Little finger and thumb of a powered glove are each moved through a rod between two 2 mm pins, 52 mm apart, which makes 10,000 rods a year. The first pin is fixed in a hood 7.6 mm wide inside, whose roof lies about 9.5 mm over it; the rod turns there by some 85° and must come to rest against the hood when the joint is fully open. On the second pin, which the rod must hold fast, turns a fingertip cradle with a lug 3.4 mm wide and 2.3 mm in radius, which has to swing out until it lies in line with the rod and, on the little finger, 34° past that line toward the rod's back. The digit's knuckle rises up to 4 mm over the line between the pins at mid-length, and the rod carries 16.4 N, push or pull.

A straight rod would lie on the knuckle, so this one is an arch whose underside rises about 5 mm over the line of the pins. The arch puts bending into it: 16.4 N × 8 mm = 131 N mm, or about 10 N/mm² in a channel 7.1 mm wide with 1.4 mm walls. PA6-GF30 carries that easily. Moulding with the parting along the rim lets the hollow side draw, and one slide makes both eyes.

The two eyes differ. The first is 2.2 mm, free on its pin; the second is 1.98 mm, tight, so that only the cradle turns there.

Over the first pin stands a heel 11.2 mm high and 6.7 mm wide at its foot. It runs inside the hood, closes the gap there and acts as the stop. At the other end the back is cut away from 2.45 mm behind the pin, so that the cradle's lug can swing out straight and, on the little finger, 34° further: its head, 2.3 mm in radius, clears the edge at every angle, and its flank swings away from it.

The model, in CadQuery:

```python
"""Short second link."""

import math
import cadquery as cq

DRAFT = 1
TIGHT = 0.02  # the second eye is this much smaller than its pin, which so has no play
PIN_D = 2
PIN_PLAY = 0.2
REACH = {"long": 66, "short": 52}
ROD_W, ROD_CORNER, ROD_WALL, EYE_R = 7.1, 2.5, 1.4, 2.5
ROD_BACK = [(0.07, 7.2), (0.21, 9.9), (0.38, 11.3), (0.58, 10.8), (0.78, 8.1), (0.95, 4.4)]  # share of the length, height
ROD_RIM = [(0.21, 3.6), (0.36, 5.6), (0.56, 5.2), (0.76, 3), (0.9, -0.1)]
HEEL = [(-4, -2.45, 12), (1, -2.35, 12), (6, -2.2, 12), (8.6, -1.9, 9.8), (10.2, -1.2, 5.6), (11.2, -0.3, 3)]  # height, from, to
HEEL_W = 6.7
LUG_T = 3.5
LUG_R = 2.3


def polar(r, degrees):
    return cq.Vector(r * math.cos(math.radians(degrees)), r * math.sin(math.radians(degrees)))


def tan(degrees):
    return math.tan(math.radians(degrees))


def pin(at, d, z0, z1):
    return cq.Workplane("XY", origin=(*at, z0)).circle(d / 2).extrude(z1 - z0)


def wedge(half, low, high, length=200):
    """All that lies between two drafted sides, which are half from the middle plane at y = 0 and close in toward +y."""
    points = [(y, s * (half - y * tan(DRAFT))) for y, s in ((low, -1), (high, -1), (high, 1), (low, 1))]
    return cq.Workplane("YZ").polyline(points).close().extrude(length / 2, both=True)


def outline(points):
    """A flat face with the given corners."""
    return cq.Face.makeFromWires(cq.Wire.makePolygon([cq.Vector(*p) for p in points], close=True))


def hump(plane, low, high, half, corner, lean):
    """A section with a round back at x = high and two sides that lean in; half is its half width at x = 0."""
    face = outline([(x, s * (half - x * tan(lean))) for x, s in ((low, -1), (high, -1), (high, 1), (low, 1))])
    back_corners = sorted(face.Vertices(), key=lambda v: v.X)[2:]
    return face.fillet2D(corner, back_corners).moved(plane.location).outerWire()


def along_rod(kind, points):
    """Shares of the length and heights as points; the short link is bowed less."""
    bow = 0.5 + 0.5 * REACH[kind] / REACH["long"]
    return [cq.Vector(share * REACH[kind], y * bow if share > 0.1 else y) for share, y in points]


def second_link_body(kind, wall=0.0):
    """Rod and heel as one solid; with a wall, the room inside them."""
    back = cq.Edge.makeSpline([*along_rod(kind, ROD_BACK), cq.Vector(REACH[kind] + EYE_R + 0.8 + wall, 1)])
    sections, heel = [], []
    for k in range(12):
        at = back.positionAt(k / 11)
        high = at.y - wall / back.tangentAt(k / 11).x
        plane = cq.Plane(origin=(at.x, 0, 0), xDir=(0, 1, 0), normal=(1, 0, 0))
        sections.append(hump(plane, -5 - wall, high, ROD_W / 2 - wall, ROD_CORNER - wall, DRAFT))
    for y, x0, x1 in HEEL[:-1] if wall else HEEL:
        rise = max(y - HEEL[2][0], 0) / (HEEL[-1][0] - HEEL[2][0])
        width = HEEL_W - 2 * (y * tan(DRAFT) + 1.8 * rise ** 3 + wall)
        length = x1 - x0 - wall * (2 + 2 * rise)
        face = outline([(sx * length / 2, sy * width / 2) for sx, sy in ((-1, -1), (1, -1), (1, 1), (-1, 1))])
        plane = cq.Plane(
            origin=((x0 + x1) / 2 - wall * rise, y - wall * (y < 0) - 0.3 * wall * rise, 0),
            xDir=(1, 0, 0),
            normal=(0, 1, 0),
        )
        heel.append(face.fillet2D(max(1.2 - wall, 0.4), face.Vertices()).moved(plane.location).outerWire())
    rod = cq.Workplane(obj=cq.Solid.makeLoft(sections))
    return rod.union(cq.Workplane(obj=cq.Solid.makeLoft(heel)))


def second_link_trim(kind):
    """All that lies below the rim and the two eyes."""
    reach = REACH[kind]
    tip = cq.Vector(reach, 0)
    near, far = polar(EYE_R, -62), tip + polar(EYE_R, -115)
    heel_side = polar(EYE_R, 190)
    return (
        cq.Workplane("XY")
        .moveTo(reach + EYE_R, 0)
        .lineTo(reach + EYE_R, 2.5)
        .lineTo(reach + 30, 2.5)
        .lineTo(reach + 30, -40)
        .lineTo(-40, -40)
        .lineTo(-40, heel_side.y)
        .lineTo(heel_side.x, heel_side.y)
        .threePointArc((0, -EYE_R), near)
        .spline([*along_rod(kind, ROD_RIM), far], includeCurrent=True)
        .threePointArc(tip + polar(EYE_R, -45), (reach + EYE_R, 0))
        .close()
        .extrude(30, both=True)
    )


def fork_gap(kind):
    """The back is cut away over the cradle pin, so that the lug can swing out straight."""
    x = REACH[kind] - LUG_R
    return (
        cq.Workplane("XY")
        .polyline([(x - 0.3, -6), (x + 6, -6), (x + 6, 6), (x, 6)])
        .close()
        .extrude(5, both=True)
        .intersect(wedge(LUG_T / 2 + 0.15, -10, 10))
    )


kind = "short"

result = (
    second_link_body(kind)
    .cut(second_link_trim(kind))
    .cut(second_link_body(kind, ROD_WALL))
    .cut(fork_gap(kind))
    .cut(pin((0, 0), PIN_D + PIN_PLAY, -5, 30))
    .cut(pin((REACH[kind], 0), PIN_D - TIGHT, -5, 30))
)
```
